- Job: a quadcopter's detachable leg is clamped in a bracket by an eccentric lever, through a rubber pad. The cam would scrub the rubber, so a shoe between them takes the rubbing.
- Datum: closed end of the bracket's channel, mid-width.
- Channel: 26.6 mm wide, with corners of 3.3 mm radius at the closed end.
- A fixed cross pin bounds the other end, its near side 15.1 mm from the datum.
- Cam: 22 mm wide, bearing about 5 mm from the datum with up to 200 N.
- Pad: 18 × 5 mm, fixed under the shoe below the cam.
- With the leg out, the opening below is 24.9 mm wide at the pin and 21.8 mm at the closed end; the shoe must not fall through.
- At most 1 mm of height can be spared.
- Mud and rain; 240 a year.

Under 1 mm of height, a sliding cam and wet mud point to stainless sheet. Type 304, 0.76 mm thick, is laser-cut and tumbled, which takes the burr off the edges that slide in the channel.

The shoe is a plain plate, 26 × 14.2 mm. Across the channel it has 0.3 mm at each side. Lengthwise it has 0.9 mm in all between closed end and cross pin, so these two keep it in place while the cam drags on it, and it needs no fixing of its own. Its 3 mm corners fit inside the channel's 3.3 mm ones.

The width also keeps it in when the leg is out: 26 mm is more than the opening's 24.9 mm at its widest, so both edges rest on the ledges.

The part in build123d (millimetres):

```python
"""Leg shoe. Lies between cheeks, cross pin and cam; with the leg out it rests on the seat's ledges.
The origin is the middle of its pad side, which lies 7.4 mm from the channel's closed end; y runs toward that end, z toward the cam."""

from build123d import *

SHOE_SIZE = (26, 14.2, 0.76)


def outline(points, radius=0):
    """A closed outline. A point's third number is the radius of that corner."""
    with BuildSketch() as sketch:
        Polygon(*[p[:2] for p in points], align=None)
        for p in points:
            if r := p[2] if len(p) > 2 else radius:
                fillet(sketch.vertices().sort_by_distance((*p[:2], 0))[0], r)
    return sketch.sketch


def window(x, y, width, length, radius=3):
    return outline([(x + a * width / 2, y + b * length / 2) for a, b in ((-1, -1), (1, -1), (1, 1), (-1, 1))], radius)


def flat_pad(width, length, thickness, radius=3):
    with BuildPart() as pad:
        extrude(window(0, 0, width, length, radius), thickness)
    return pad.part


result = flat_pad(*SHOE_SIZE)
```
